Two ball screws move a press brake's back gauge, and this cross shaft turns the left one in step with the driven right one at up to 900 rpm. Its neighbours, measured from the machine's middle, are two bevel gearboxes centred at 575 mm on each side, with 14 mm hollow shafts for 5 x 5 x 40 mm keys, reaching 30 mm to the right of each centre and 42 to the left, and an encoder with a 14 mm hub from 609 to 635 mm on the right that is closed at 639. The drive's rated 1800 N on a 10 mm lead asks 2.9 N·m of it, boxes and encoder are pushed on by hand and held by set screws, and 300 shafts are made a year.

What matters here is twist, since any lag sets the gauge askew. A solid 14 mm shaft carrying the full 2.9 N·m over 1150 mm turns by 0.6°, and on a 10 mm lead that is less than 0.02 mm at the left screw.

The shaft is one diameter from end to end, so boxes and encoder slide on and their set screws hold them in place. No shoulders need turning on a slender bar 1254 mm long. It is sawn from bright C45 and ground centreless to 13.96 mm, which leaves 0.04 mm of play for assembly by hand.

Two keyways, 5 mm wide and 40 long, are centred on the gearboxes and milled in line. The right end reaches 635 mm, to fill the encoder's hub and stay 4 mm short of its closed end. The left end stops at 619, 2 mm beyond its gearbox's hollow shaft.

The model, in FreeCAD:

```python
"""Gauge shaft."""

import FreeCAD as App
import Part
from FreeCAD import Vector

SIDES = (-1, 1)  # right, left
SLIDING = 0.04
UNIT_X = 575
GAUGE_SHAFT_D = 14


def slot(length, width, x, start, end):
    """An upright oval prism, long in x, centred on (x, 0)."""
    r = width / 2
    h = length / 2 - r
    a = Vector(x - h, -r, start)
    b = Vector(x + h, -r, start)
    c = Vector(x + h, r, start)
    d = Vector(x - h, r, start)
    oval = Part.Wire([
        Part.LineSegment(a, b).toShape(),
        Part.Arc(b, Vector(x + h + r, 0, start), c).toShape(),
        Part.LineSegment(c, d).toShape(),
        Part.Arc(d, Vector(x - h - r, 0, start), a).toShape(),
    ])
    return Part.Face(oval).extrude(Vector(0, 0, end - start))


start, end = -UNIT_X - 60, UNIT_X + 44
shaft = Part.makeCylinder((GAUGE_SHAFT_D - SLIDING) / 2, end - start, Vector(0, 0, start))
shaft = shaft.rotated(Vector(0, 0, 0), Vector(0, 1, 0), 90)
for s in SIDES:
    shaft = shaft.cut(slot(40, 5, s * UNIT_X, GAUGE_SHAFT_D / 2 - 3, GAUGE_SHAFT_D))  # keyed shaft 14

result = shaft
Part.show(result)
```
